An operator wants to watch a wafer robot at work inside a stainless loading hood, so the hood's side wall has an opening 206 x 128 mm with 10 mm corner radii. Please design the pane that closes it from outside.

The wall is 1.5 mm sheet. Round the opening, and centred on it, are four M3 threads at 230 x 152 mm. Nothing else on the wall is near.

The hood holds filtered air at almost room pressure, and the pane must not shed particles. It sees room temperature, give or take 15 °C, and now and then a knock from an elbow. We build 12 machines a year with one pane each.

There is no pressure and little load, so 3 mm acrylic is enough. It is cut from tinted sheet on the router, with its protective film left on until the machine is finished.

The pane is 256 x 178 mm, which overlaps the opening by 25 mm on every side. The screws then sit 13 mm in from the edge, more than three hole diameters, so the acrylic is less likely to crack there.

The four holes are 4 mm for M3 screws. Acrylic grows more than steel: over 230 mm and 30 °C the difference is about 0.4 mm, and the 0.5 mm of room round each screw takes it up. The corners are rounded to 4 mm so that they do not catch a sleeve. The pane lies flat on the wall and needs no frame.

The part in build123d (millimetres):

```python
"""Hood window."""

import math
from build123d import *

HOOD_WINDOW = (256, 178)
HOOD_WINDOW_HOLES = (230, 152)
CENTRE, CUT = [(0, 0)], Mode.SUBTRACT


def spot(axis, u, v, along):
    return {"Z": (u, v, along), "X": (along, u, v), "Y": (u, along, v)}[axis]


def corners(wide, long):
    return [(u * wide / 2, v * long / 2) for u in (-1, 1) for v in (-1, 1)]


def raise_sketch(sketch, a, b, axis="Z", mode=Mode.ADD):
    plane = {"Z": Plane.XY.offset(a), "X": Plane.YZ.offset(a), "Y": Plane.XZ.offset(-a)}[axis]
    extrude(plane * sketch, amount=abs(b - a), dir=spot(axis, 0, 0, math.copysign(1, b - a)), mode=mode)


def boss(d, a, b, at=CENTRE, axis="Z", mode=Mode.ADD):
    with BuildSketch() as section:
        with Locations(*at):
            Circle(d / 2)
    raise_sketch(section.sketch, a, b, axis, mode)


def drill(d, a, b, at=CENTRE, axis="Z"):
    boss(d, a, b, at, axis, CUT)


def pad(wide, long, radius, a, b, at=CENTRE, axis="Z", mode=Mode.ADD, rim=0):
    """A rectangle with round corners; with rim, only a band of that width inside its outline."""
    with BuildSketch() as section:
        with Locations(*at):
            RectangleRounded(wide, long, radius) if radius else Rectangle(wide, long)
            if rim:
                RectangleRounded(wide - 2 * rim, long - 2 * rim, radius - rim, mode=CUT)
    raise_sketch(section.sketch, a, b, axis, mode)


with BuildPart() as part:
    pad(*HOOD_WINDOW, 4, 0, 3)
    drill(4, 0, 3, corners(*HOOD_WINDOW_HOLES))

result = part.part
```
